Lower half of a 150 g toy quadcopter; everything mounts on it. Datum: middle of the rotor square, heights from the floor, nose toward −y. Interfaces in mm:
- Rotor carriers at (±66, ±66): 25.4 rings, underside 75, fixings 19.7 inboard and 5.2 aside, locating slot 21.9 inboard. Their 22.9 wheels enter from below.
- Upper shell: seam 82.5, falling to 78 at the rotors; bosses (±29.5, ±29.5), height 83.
- Pack 60 × 32 × 9, in from the tail, underside 61.3.
- Door pivots 1.8 × 36.8, at y 41.2, height 60.3.
- Main board: x ±19.2, y −9 and 25; supports end at 72.9.
- Bay cover: on the bay's walls, height 71.3. Its caps fill the 3 mm between the supports and the board, and it holds down the door's pivots, the switch and the camera socket.
- Skids (±34.4, ±37.5), height 62.
- Camera bracket (−19.2, −9 and −1), height 58.3.
- Switch (24, 8), camera socket (−24, 8).
- Lenses 30.3 inboard of each rotor, height 71.5.
- Light strips over the lenses, 7 wide: screws 40.3 inboard of each rotor, underside 72.65.
- Guards 16.6 outboard, height 78.

A fall puts 80 N on one carrier. 0 to 40 °C; 60,000 yearly.

So many seats in one frame, 60,000 times a year, call for a single injection moulding. ABS is stiff and takes thread-forming screws. All features are drawn up or down from the seam, so the mould needs no slides; the battery's room is open at the top, where the core reaches in.

The skin is 0.9 mm and the battery box 1 mm. Each arm has a 23.7 mm opening, 0.4 mm clear round the wheel. Ten ledges round it carry and centre the carrier's ring, and a dowel clocks it, so the 80 N is spread over upright ribs before it reaches the skin.

The bay is 33.2 mm wide for the 32 mm pack, which slides on two rails 2 mm above a slotted floor. Its walls double as supports for the board's posts. Most screw bosses are 3.6 mm with 1.3 mm pilots. The screws that close the shells sit in deep wells, so their heads are hidden. A notched rib on each shell-screw boss holds the arm's leads while the upper shell comes down.

CAD program (CadQuery, mm):

```python
"""Lower shell."""

import math
import cadquery as cq

HALF = 66  # half the distance between neighbouring rotors
ARM = HALF * math.sqrt(2)
CORNERS = [(-1, -1), (1, -1), (1, 1), (-1, 1)]  # front left, front right, rear right, rear left
PODS = [cq.Location((HALF * x, HALF * y, 0), (0, 0, 1), math.degrees(math.atan2(y, x))) for x, y in CORNERS]
WALL, SKIN = 1.0, 0.9  # of the battery box and its blister, and of the skin
DRAFT = 1.0
SEAM_LOW, SEAM_HIGH, RAMP_FROM, RAMP_TO = 78, 82.5, 46, 86
LAP = 0.6  # the skin runs so far past the seam before it is trimmed
BELLY, POD_BOTTOM, BELLY_FROM, BELLY_TO = 59.5, 69.2, 33, 73
SPINE = [0, 3, 10, 20, 32, 46, 59, 69, 76, 82.5, 88, ARM]  # where the sections meet the arm's middle line
NECK = [(42.3, 56.6, 0.25, 0.55, 1.2), (46.3, 60.3, 0.3, 0.65, 0.8), (49.6, 65.4, 0.4, 0.75, 0.6), (52, 71.4, 0.45, 0.85, 0.5), (55.7, 76.3, 0.45, 0.85, 0.5)]
NOSE = [(0, 40.7, 0.45, 1, 2), (8.5, 41.8, 0.45, 1, 3), (16, 44.9, 0.45, 1, 6.5), (21.5, 47.8, 0.4, 0.95, 15), (27.5, 50.6, 0.35, 0.8, 13), (33.5, 53, 0.3, 0.6, 5.5), (38.3, 54.8, 0.25, 0.55, 2), *NECK]
WAIST = [(0, 32, 0.1, 0.8, 2), (7, 32.8, 0.1, 0.8, 2), (13.5, 35.2, 0.05, 0.75, 2), (20, 39, 0, 0.65, 2.5), (26.5, 43.8, 0, 0.5, 3.5), (32.5, 48.6, 0.05, 0.45, 3.5), (37.8, 52.9, 0.15, 0.5, 2), *NECK]
TAIL = [(0, 45, 0.1, 0.85, 2), (7, 45.1, 0.1, 0.85, 2), (14, 45.6, 0.1, 0.85, 2.5), (21, 47.2, 0.1, 0.75, 3), (27.5, 49.8, 0.1, 0.65, 3.5), (33.5, 52.5, 0.15, 0.55, 3), (38.3, 54.6, 0.2, 0.5, 2), *NECK]
CHIN = [(84, 40.6, 21.5, 47), (61, 39.2, 11.8, 39.6)]  # the nose's panel: height, reach of its middle, half width and reach of its creases
CHIN_FLANK, CHIN_R = (13, 8), 2  # from each crease aside and back, and the creases' radius
OVAL = [(0, 0), (0, 0.33), (0.135, 0.63), (0.37, 0.865), (0.67, 1), (1, 1)]  # a section of fullness 0, from rim to crown
SQUARE = [(0, 0), (0, 1), (0, 1), (0, 1), (0.3, 1), (1, 1)]  # and one of fullness 1
SCREW_D = 1.7
PILOT, CLEAR, HEAD_ROOM, BOSS, WELL, FLOOR = 1.3, 2.1, 3.7, 3.6, 5.6, 1.1
MODULE = 0.4
PINION_TEETH = 11
GEAR_TEETH = 56
MOTOR_X = -MODULE * (PINION_TEETH + GEAR_TEETH) / 2
DECK_Z = 75
DECK = 1.0
DECK_R = 12.7
GEAR_OPENING = 23.7
EARS = [(-19.7, 5.2), (-19.7, -5.2)]  # the two screws that close a pod and hold its carrier
LEDGES = 10
LEDGE_SPREAD = 120
CARRIER_PLAY, DOWEL_X, DOWEL_D = 0.1, -21.9, 1.5  # the ledges centre the carrier's ring, and a dowel clocks it
LEAD_SLOT, FORK_AT, FORK_FLOOR, FORK_TOP = 1.5, (29.5, 23.6), 73.5, 78.5  # slots that hold the leads under the seam while the shells close
GUARD_SCREW_X = 16.6
SKID_TOP = 62
SKID_PEG = (37.5, 37.5)
SKID_SCREW = (31.3, 37.5)
SKID_PEG_D = 2.2
LENS_X = -30.3
LENS_L = 10.4
LENS_W = 5.4
LENS_Z = 71.5
STRIP_SCREW_X = math.hypot(*SKID_PEG) - ARM
STRIP_W = 7
STRIP_Z = LENS_Z + WALL + 0.15
CELL_L = 60
CELL_Y = 9.2
CELL_Z = 61.3
BOX_Z, BAY_W, BAY_FRONT, BAY_TOP = 58.3, 33.2, CELL_Y - CELL_L / 2, 71.3
BLISTER_W, BLISTER_FROM, BLISTER_TO, POCKET_AT, POCKET = 54, -13, 15, (24, 8), (3.9, 8.7)
HINGE_Y = 41.2
HINGE_D = 1.8
HINGE_L = 36.8
CHEEK_END = 43.5
FLOOR_END = 34.7
SHUT_OFF = 3
BOARD_Y = 8
BOARD_Z = 75.9
POST_TOP = BOARD_Z - 3
BOARD_SCREWS = [(x * 19.2, BOARD_Y + y * 17) for x, y in CORNERS]
ROOT_SCREWS, ROOT_Z = [(29.5 * x, 29.5 * y) for x, y in CORNERS], 83
BRACKET_SCREWS = [BOARD_SCREWS[0], (BOARD_SCREWS[0][0], -1)]


def tan(degrees):
    return math.tan(math.radians(degrees))


def post(d, root, tip, taper=DRAFT):
    """A drafted boss or core pin along z, d across at its tip."""
    height = abs(tip - root)
    way = cq.Vector(0, 0, math.copysign(1, tip - root))
    return cq.Solid.makeCone(d / 2 + height * tan(taper), d / 2, height, cq.Vector(0, 0, root), way)


def rib(length, width, root, tip, corner=0.0, taper=DRAFT):
    """A drafted rib, pad or pocket along z, with the sizes of its tip."""
    sections = []
    for z in (root, tip):
        grow = abs(tip - z) * tan(taper)
        x, y = length + 2 * grow, width + 2 * grow
        if not corner:
            section = cq.Sketch().rect(x, y)
        elif 2 * corner < width:
            section = cq.Sketch().rect(x, y).vertices().fillet(corner + grow)
        else:
            section = cq.Sketch().slot(x - y, y)
        sections.append(section.moved(cq.Location((0, 0, z))))
    return cq.Workplane().placeSketch(*sections).loft(ruled=True).val()


def at(feature, *spots):
    """The feature at each of the spots."""
    return cq.Workplane().pushPoints(spots).eachpoint(lambda spot: feature.moved(spot))


def on_arms(part):
    """What belongs to one pod, at all four."""
    return cq.Workplane().newObject([part.val().moved(pod) for pod in PODS])


def faired(rows, steps):
    """Rows on the cubic curve that the given ones control, each with its rate of change."""
    out = []
    for k in range(steps * (len(rows) - 3) + 1):
        i = min(k // steps, len(rows) - 4)
        t = k / steps - i
        terms = [((a + 4 * b + c) / 6, (c - a) / 2, (a + c) / 2 - b, (d - a) / 6 + (b - c) / 2) for a, b, c, d in zip(*rows[i:i + 4])]
        out.append(([a + t * (b + t * (c + t * d)) for a, b, c, d in terms], [b + t * (2 * c + 3 * t * d) for a, b, c, d in terms]))
    return out


def seam_z(along):
    return SEAM_HIGH - (SEAM_HIGH - SEAM_LOW) * min(max((along - RAMP_FROM) / (RAMP_TO - RAMP_FROM), 0), 1)


def crown_z(along, wall=0.0):
    """Height and slope of the belly along an arm."""
    turn = math.pi * min(max((along - BELLY_FROM) / (BELLY_TO - BELLY_FROM), 0), 1)
    slope = (POD_BOTTOM - BELLY) / 2 * math.sin(turn) * math.pi / (BELLY_TO - BELLY_FROM)
    return BELLY + (POD_BOTTOM - BELLY) * (1 - math.cos(turn)) / 2 + wall * math.hypot(1, slope), slope


def half_sections(edge, wall):
    """One side of an arm, from the body's middle to the pod: for each section a point past the seam, then its control points from rim to crown."""
    rows = [(s, *row) for s, row in zip(SPINE, edge)]
    first, last = rows[1], rows[-2]
    rows = [(-first[0], -first[1], *first[2:]), *rows, (2 * ARM - last[0], 2 * HALF - last[2], 2 * HALF - last[1], *last[3:])]
    sections = []
    for (s, aside, out, _, full, lean), rate in faired(rows, 2):
        foot = seam_z((aside + out) / math.sqrt(2)) + LAP
        high, slope = crown_z(s, wall)
        crown = cq.Vector(s / math.sqrt(2), s / math.sqrt(2))
        rim = cq.Vector(aside, out) + cq.Vector(rate[2], -rate[1]).normalized() * (wall * math.hypot(1, lean / (foot - BELLY)))
        points = [(crown.x, crown.y, SEAM_LOW + 40)]
        for (t0, f0), (t1, f1) in zip(OVAL, SQUARE):
            t, f = t0 + (t1 - t0) * full, f0 + (f1 - f0) * full
            spot = rim + (crown - rim) * (t + (1 - t) * f * lean / (crown - rim).Length)
            along = (spot.x + spot.y) / math.sqrt(2)
            top = high + slope * (along - s) if f0 == 1 else crown_z(along, wall)[0]
            points.append((spot.x, spot.y, foot + (top - foot) * f))
        sections.append(points)
    return sections


def skin(wall=0.0):
    """The belly as one solid: four lofted arms, each closed by a turned pod. With wall, the room inside it."""
    faces = []
    for end, way in ((NOSE, -1), (TAIL, 1)):
        sections = []
        for a, b in zip(half_sections(end, wall), half_sections(WAIST, wall)):
            a = [cq.Vector(p, way * q, z) for p, q, z in a]
            b = [cq.Vector(q, way * p, z) for p, q, z in b]
            edges = [cq.Edge.makeLine(a[0], a[1]), cq.Edge.makeBezier(a[1:]), cq.Edge.makeBezier(b[:0:-1]), cq.Edge.makeLine(b[1], b[0])]
            sections.append(cq.Wire.assembleEdges(edges))
        half = cq.Wire.assembleEdges([*edges[:2], cq.Edge.makeLine(a[-1], a[0])])
        pod = cq.Solid.revolve(half, [], 180, cq.Vector(HALF, way * HALF, 0), cq.Vector(HALF, way * HALF, -way))
        # the flat ends inside the body are left out
        arm = [face for face in [*cq.Solid.makeLoft(sections).Faces(), *pod.Faces()] if face.geomType() != "PLANE"]
        faces += arm + [face.mirror("YZ") for face in arm]
    return cq.Solid.makeSolid(cq.Shell.makeShell(faces)).fix()


def past_seam():
    """All that lies on the far side of the seam from the belly."""
    slant = math.degrees(math.atan2(RAMP_TO - RAMP_FROM, SEAM_HIGH - SEAM_LOW))
    ramp = rib(2 * RAMP_FROM, 2 * RAMP_FROM, SEAM_LOW, SEAM_HIGH, taper=slant)
    return (
        cq.Workplane(origin=(0, 0, SEAM_LOW + 25))
        .box(200, 200, 50)
        .cut(ramp.moved(cq.Location((0, 0, 0), (0, 0, 1), 45)))
    )


def four_places(spot):
    return [(x * spot[0], y * spot[1]) for x, y in CORNERS]


def chin(wall):
    """The panel under the nose, between two creases that run together toward the camera. With wall, the room in it."""
    aside, back = CHIN_FLANK
    sections = []
    for z, middle, half, crease in CHIN:
        x, y = half - 0.4 * wall, 1.15 * wall - crease
        outline = (
            cq.Workplane(origin=(0, 0, z + wall))
            .moveTo(-x, y)
            .threePointArc((0, wall - middle), (x, y))
            .lineTo(x + aside, y + back)
            .lineTo(-x - aside, y + back)
            .close()
        )
        sections.append(outline.val().fillet2D(CHIN_R - wall, outline.vertices("<Y").vals()))
    return cq.Solid.makeLoft(sections, True)


def lower_outside():
    box = (  # battery box, with a blister across it for the switch and the camera's socket
        cq.Workplane()
        .union(at(rib(BAY_W + 2 * WALL, HINGE_Y - BAY_FRONT + WALL, BAY_TOP - 2, BOX_Z, 2), (0, (BAY_FRONT - WALL + HINGE_Y) / 2)))
        .union(at(rib(BLISTER_W, BLISTER_TO - BLISTER_FROM, BAY_TOP - 3, BOX_Z, 2.5), (0, (BLISTER_FROM + BLISTER_TO) / 2)))
        .union(at(rib(HINGE_L + 2.6, 7, BAY_TOP + 4, BOX_Z, 1), (0, CHEEK_END - 3.5)))
    )
    lug = (  # takes the guard's screw between two ribs
        cq.Workplane()
        .union(at(rib(5, 5.8, SEAM_LOW + 0.3, SEAM_LOW - 1.4, 1.2), (GUARD_SCREW_X - 0.6, 0)))
        .union(at(rib(2.4, 0.9, SEAM_LOW - 1, SEAM_LOW - 5.5, taper=0.7), (GUARD_SCREW_X - 2.3, 2.3), (GUARD_SCREW_X - 2.3, -2.3)))
    )
    # flat seats for the skids
    pads = at(rib(11.2, 6.2, SKID_TOP + 7, SKID_TOP, 3.1, 3), *four_places(((SKID_PEG[0] + SKID_SCREW[0]) / 2, SKID_PEG[1])))
    return cq.Workplane(obj=skin()).union(box).union(pads).union(chin(0)).union(on_arms(lug))


def bay_room():
    """The battery's room, open to the tail for the door"""
    rails_y = (BAY_FRONT + FLOOR_END) / 2 - 1
    return (
        cq.Workplane()
        .union(at(rib(BAY_W, HINGE_Y - BAY_FRONT, SEAM_HIGH + 3, BOX_Z + WALL, taper=0.7), (0, (BAY_FRONT + HINGE_Y) / 2)))
        .union(at(rib(BAY_W + 0.1, 10, SEAM_HIGH + 3, BOX_Z + WALL, taper=SHUT_OFF), (0, HINGE_Y + 5)))
        .union(at(rib(HINGE_L + 0.4, HINGE_D + 0.3, BAY_TOP + 0.5, BOX_Z + WALL, taper=0.7), (0, HINGE_Y)))
        .cut(at(rib(0.9, FLOOR_END - BAY_FRONT, BOX_Z, CELL_Z), (-10, rails_y), (10, rails_y)))  # rails
    )


def lower_hollow():
    # all that stands inside an arm
    ledge = rib(3.2, 0.9, POD_BOTTOM, SEAM_LOW - 0.4, taper=0.6)
    ledges = (  # ledges that carry and centre the carrier's ring
        cq.Workplane()
        .polarArray(DECK_R + 0.4, -LEDGE_SPREAD, 2 * LEDGE_SPREAD, LEDGES)
        .eachpoint(lambda spot: ledge.moved(spot))
    )
    arm = (
        cq.Workplane()
        .union(ledges)
        .cut(post(2 * (DECK_R + CARRIER_PLAY), SEAM_LOW, DECK_Z))
        .cut(post(2 * DECK_R, SEAM_LOW, DECK_Z + 1.2, 25))
        .union(at(post(DOWEL_D, POD_BOTTOM, DECK_Z + DECK + 0.4), (DOWEL_X, 0)))
        .union(at(post(DOWEL_D - 0.6, DECK_Z + DECK + 0.4, DECK_Z + DECK + 1.2, 20), (DOWEL_X, 0)))
        .union(at(post(WELL, POD_BOTTOM - 1, DECK_Z), *EARS))
        .union(at(rib(LENS_L + 2.2, LENS_W + 2.2, BELLY + 4, LENS_Z, LENS_W), (LENS_X, 0)))
        .union(at(post(BOSS + 0.6, BELLY, STRIP_Z), (STRIP_SCREW_X, 0)))
        .cut(at(post(PILOT, STRIP_Z, STRIP_Z - 6, 0.3), (STRIP_SCREW_X, 0)))
    )
    for side in (-1, 1):
        arm = (
            arm
            # cross rib, notched for the strip and the leads
            .union(at(rib(0.9, 16, BELLY, STRIP_Z + 2, taper=0.6), (STRIP_SCREW_X + 2.6, side * (STRIP_W / 2 + 8.2))))
            # a rib on each wall
            .union(at(rib(0.9, 3.6, POD_BOTTOM - 1, SEAM_LOW + 1, taper=0.6), (-24.6, side * 9.2)))
            # whose tip sets the upper shell
            .union(at(rib(0.9, 1.3, SEAM_LOW + 0.5, SEAM_LOW + 3.2, taper=0.6), (-24.6, side * 8.35)))
        )
    root = (math.hypot(*ROOT_SCREWS[0]) - ARM, 0)
    arm = (
        arm
        .union(at(post(WELL + 0.2, BELLY - 1, ROOT_Z + 1, 0.7), root))
        .cut(at(post(2 * SCREW_D + 0.25, ROOT_Z + 1, ROOT_Z, 12), root))
    )
    middle = (  # bay walls, posts and pockets
        cq.Workplane()
        .union(at(rib(BAY_W + 2.2, 72, BOX_Z + 0.5, BAY_TOP, taper=0.7), (0, BAY_FRONT - 1.1 + 36)))
        .union(at(rib(HINGE_L + 2.8, 9, BOX_Z + 0.5, BAY_TOP, taper=0.7), (0, CHEEK_END - 1)))
        # the walls are lower between the posts, and in front of the cell's middle
        .cut(at(rib(BAY_W + 6, 24, BAY_TOP + 1, CELL_Z + 4, taper=10), (0, BOARD_Y)))
        .cut(at(rib(20, 5, BAY_TOP + 1, CELL_Z + 4, taper=10), (0, BAY_FRONT)))
        .union(at(post(BOSS, BOX_Z + 0.5, POST_TOP), *BOARD_SCREWS))
        .cut(at(post(PILOT, POST_TOP, POST_TOP - 5.8, 0.3), *BOARD_SCREWS))
        # a fork for each arm's leads, on the shell screw's boss
        .union(at(rib(0.9, 6.4, BELLY, FORK_TOP, taper=0.6), *four_places(FORK_AT)))
        .cut(at(rib(3, LEAD_SLOT, FORK_TOP + 1, FORK_FLOOR), *four_places(FORK_AT)))
        .union(at(post(BOSS + 0.1, BOX_Z + 0.5, BOX_Z + 6.3), BRACKET_SCREWS[1]))
    )
    for side in (-1, 1):
        middle = (
            middle
            .union(at(rib(POCKET[0] + 6, POCKET[1] + 2, BOX_Z + 0.5, BOX_Z + 4.2), (side * (POCKET_AT[0] + 2), POCKET_AT[1])))
            .cut(at(rib(*POCKET, BOX_Z + 5, BOX_Z + WALL), (side * POCKET_AT[0], POCKET_AT[1])))
        )
    middle = (
        middle
        .union(at(post(BOSS, BELLY, SKID_TOP + 6.2), *four_places(SKID_SCREW)))
        .union(at(rib(14.5, 9.4, BELLY - 0.5, SKID_TOP + 1.2, 4.7), *four_places(((SKID_PEG[0] + SKID_SCREW[0]) / 2, SKID_PEG[1]))))
    )
    blister = rib(BLISTER_W - 2 * WALL, BLISTER_TO - BLISTER_FROM - 2 * WALL, BAY_TOP - 3, BOX_Z + WALL, 1.5)
    return (
        cq.Workplane(obj=skin(SKIN))
        .union(at(blister, (0, (BLISTER_FROM + BLISTER_TO) / 2)))
        .union(past_seam())
        .union(chin(SKIN))
        .cut(middle)
        .cut(on_arms(arm))
        .union(bay_room())
    )


def screw_well(mouth, seat):
    """The hole that hides a screw's head, and the clearance hole through its floor."""
    return post(HEAD_ROOM, mouth, seat, 0.7).fuse(post(CLEAR, seat, seat + FLOOR))


def lower_openings():
    arm = (
        cq.Workplane()
        .union(post(GEAR_OPENING, POD_BOTTOM - 1, DECK_Z + 0.3, SHUT_OFF))
        .union(at(post(6.6, POD_BOTTOM - 1.5, POD_BOTTOM + 2.2, 5), (MOTOR_X, 0)))
        .union(at(screw_well(POD_BOTTOM - 1.5, DECK_Z - FLOOR), *EARS))
        .union(at(post(CLEAR, SEAM_LOW - 2, SEAM_LOW), (GUARD_SCREW_X, 0)))
        .union(at(rib(LENS_L + 0.2, LENS_W + 0.2, BELLY + 4, LENS_Z, LENS_W, 0.7), (LENS_X, 0)))
        .union(at(screw_well(BELLY - 1.5, ROOT_Z - FLOOR), (math.hypot(*ROOT_SCREWS[0]) - ARM, 0)))
    )
    middle = (
        cq.Workplane()
        .union(at(rib(12.4, 7.4, BELLY - 1, SKID_TOP, 3.7, 3), *four_places(((SKID_PEG[0] + SKID_SCREW[0]) / 2, SKID_PEG[1]))))
        .union(at(post(PILOT, SKID_TOP, SKID_TOP + 5.2, 0.3), *four_places(SKID_SCREW)))
        .union(at(post(SKID_PEG_D + 0.2, SKID_TOP, SKID_TOP + 3), *four_places(SKID_PEG)))
        .union(at(post(PILOT, BOX_Z - 0.5, BOX_Z + 5.3, 0.3), *BRACKET_SCREWS))
        # the switch's lever
        .union(at(rib(2.3, 5, BOX_Z - 0.5, BOX_Z + WALL, taper=3), POCKET_AT))
        # the camera's plug
        .union(at(rib(2.9, 7.1, BOX_Z - 0.5, BOX_Z + WALL, taper=3), (-POCKET_AT[0], POCKET_AT[1])))
        # vents under the battery
        .union(at(rib(13, 1.6, BOX_Z - 0.5, BOX_Z + WALL, 0.8, 3), *[(0, 22 + y) for y in (-6, -2, 2, 6)]))
        # the door swings down between the cheeks, and on until it meets the floor's end
        .union(at(rib(BAY_W + 0.2, 12, BOX_Z - 0.5, BOX_Z + WALL, taper=3), (0, FLOOR_END + 6)))
    )
    return cq.Workplane().add(middle).add(on_arms(arm))


result = lower_outside().cut(lower_hollow()).cut(lower_openings())
```
